Two of these wheels carry a tool chest over building sites, each with 150 N on it, and 200,000 are needed a year. Measured outward from the wheel's inner face, which runs 0.5 mm from the chest, it turns on a plain 10 mm steel axle that ends at 56 mm, and a push-on washer 18.7 mm across keeps it on from 50.3 mm. A soft tyre, 180 mm in diameter and 56 mm wide, is moulded round it afterwards; a trim ring 148 mm in diameter seats at 52.5 mm, and its three 8 mm wide hooks, evenly spaced at a radius of 68 mm, must catch behind a face at 24 mm.

PP runs on a steel axle without a bush at this load: over a 44 mm long bore the pressure is only 150 / (10 x 44) = 0.34 MPa. The bore is 10.2 mm and parallel, because a drafted one would bear at one end only; its last 3 mm at each end open slightly. The hub is 50 mm long, so the washer just clears it.

A 2.5 mm web joins hub and rim, with its inner face at 24 mm and three slots for the trim's hooks. Small sleeves lead the hooks to the slots, and six radial ribs on each side stiffen the web.

The rim is 172 mm in diameter, which leaves 4 mm for the tyre. It is a hollow section of thin walls, since a solid one would sink and cool slowly. Thirty ribs inside hold it up against the ground, but not against the pressure when the tyre is moulded on: the 2.2 mm wall spans 15 mm between them, and even 5 MPa would bend it with 5 x 15² / (2 x 2.2²) = 116 MPa, where PP yields at about 30 MPa. The tyre's mould therefore needs cores that enter from the rim's open inner side and fill the hollow between the ribs.

CAD program (FreeCAD, mm):

```python
"""Wheel. A hub with a parallel bore, a ribbed web, and a hollow rim whose ribs carry the tread."""

import math

import FreeCAD as App
import Part
from FreeCAD import Vector

DRAFT = 0.6
FAR = 500  # anywhere beyond a piece
PIN_PLAY = 0.1  # all round a steel pin in a moulded seat
AXLE_D = 10
WHEEL_R = 90
TREAD = 4
TRIM_R = 74
TRIM_BORE_R = 68
WHEEL_WALL, WEB_Z, HUB_R, HUB_TOP, FACE_Z, JOURNAL_L, RIM_RIBS, RIB_FOOT = 2.5, 24, 8, 50, 52.5, 44, 30, 3
SPOKES = 6
HOOK_ANGLES = (90, 210, 330)
HOOK_W = 8
RIM_R, SPOKE_ANGLES = WHEEL_R - TREAD, range(0, 360, 360 // SPOKES)
WHEEL_SKIN = [(RIM_R, 0), (RIM_R - 0.6, FACE_Z - 2), (RIM_R - 2.6, FACE_Z)]  # where the tyre bonds

ORIGIN, X_AXIS, Z_AXIS = Vector(0, 0, 0), Vector(1, 0, 0), Vector(0, 0, 1)


def block(x0, x1, width, start, end):
    """A block from x0 to x1, centred on y = 0. It narrows from z = start to z = end by the draft angle."""
    height = abs(end - start)
    inset = height * math.tan(math.radians(DRAFT))
    half = width / 2
    # a wedge narrows along its own y
    wedge = Part.makeWedge(
        x0, 0, -half, -half + inset, x0 + inset,
        x1, height, half, half - inset, x1 - inset,
    )
    return wedge.rotated(ORIGIN, X_AXIS, 90 if end > start else -90).translated(Vector(0, 0, start))


def profile(points, y=0):
    """A face through (x, z) points, in the plane at y."""
    corners = [Vector(x, y, z) for x, z in points]
    return Part.Face(Part.makePolygon(corners + corners[:1]))


well, bore, web, back = TRIM_R - 3.2, AXLE_D / 2 + PIN_PLAY, WEB_Z + WHEEL_WALL, FACE_Z - WHEEL_WALL

rib = block(HUB_R - 1, well + 1.5, 2.2, WEB_Z + 1, HUB_TOP - 2).fuse(
    block(HUB_R - 1, well + 1.5, 2.2, WEB_Z + 1, RIB_FOOT)
)

prop_outline = [
    (well - 12, WEB_Z + 1),
    (well + 1.5, WEB_Z + 1),
    (well + 1.5, FACE_Z),
    (RIM_R, FACE_Z),
    (RIM_R, RIB_FOOT),
    (well, RIB_FOOT),
]
prop = block(well - 15, RIM_R - 1.5, 2.2, back + 0.5, RIB_FOOT).common(
    profile(prop_outline, -2).extrude(Vector(0, 4, 0))
)

# leads a hook of the trim to its slot
sleeve = block(TRIM_BORE_R - 4, well + 1, HOOK_W + 5, web, back).cut(
    block(TRIM_BORE_R - 2.2, FAR, HOOK_W + 1.4, back, web)
)

section = [
    (bore + 0.25, 0),
    (HUB_R - 0.3, 0),
    (HUB_R, WEB_Z),
    (well + 2.3, WEB_Z),
    (well + 2.8, back),
    (RIM_R - 3.9, back),
    (RIM_R - 2.9, back - 1),
    (RIM_R - 2.2, 0),
    *WHEEL_SKIN,
    (well + 0.4, FACE_Z),
    (well, web),
    (HUB_R, web),
    (HUB_R - 0.3, HUB_TOP),
    (bore + 0.25, HUB_TOP),
    (bore, (HUB_TOP + JOURNAL_L) / 2),
    (bore, (HUB_TOP - JOURNAL_L) / 2),
]
wheel = profile(section).revolve(ORIGIN, Z_AXIS, 360)

for piece, angles in (
    (rib, SPOKE_ANGLES),
    (sleeve, HOOK_ANGLES),
    (prop, [k * 360 / RIM_RIBS for k in range(RIM_RIBS)]),
):
    wheel = wheel.fuse([piece.rotated(ORIGIN, Z_AXIS, a) for a in angles])

# slots for the trim's hooks
slot = Part.makeBox(
    3.2, HOOK_W + 0.4, WHEEL_WALL, Vector(TRIM_BORE_R + 0.8 - 3.2 / 2, -(HOOK_W + 0.4) / 2, WEB_Z)
)
slots = [slot.rotated(ORIGIN, Z_AXIS, a) for a in HOOK_ANGLES]

result = wheel.cut(slots).removeSplitter()
Part.show(result)
```
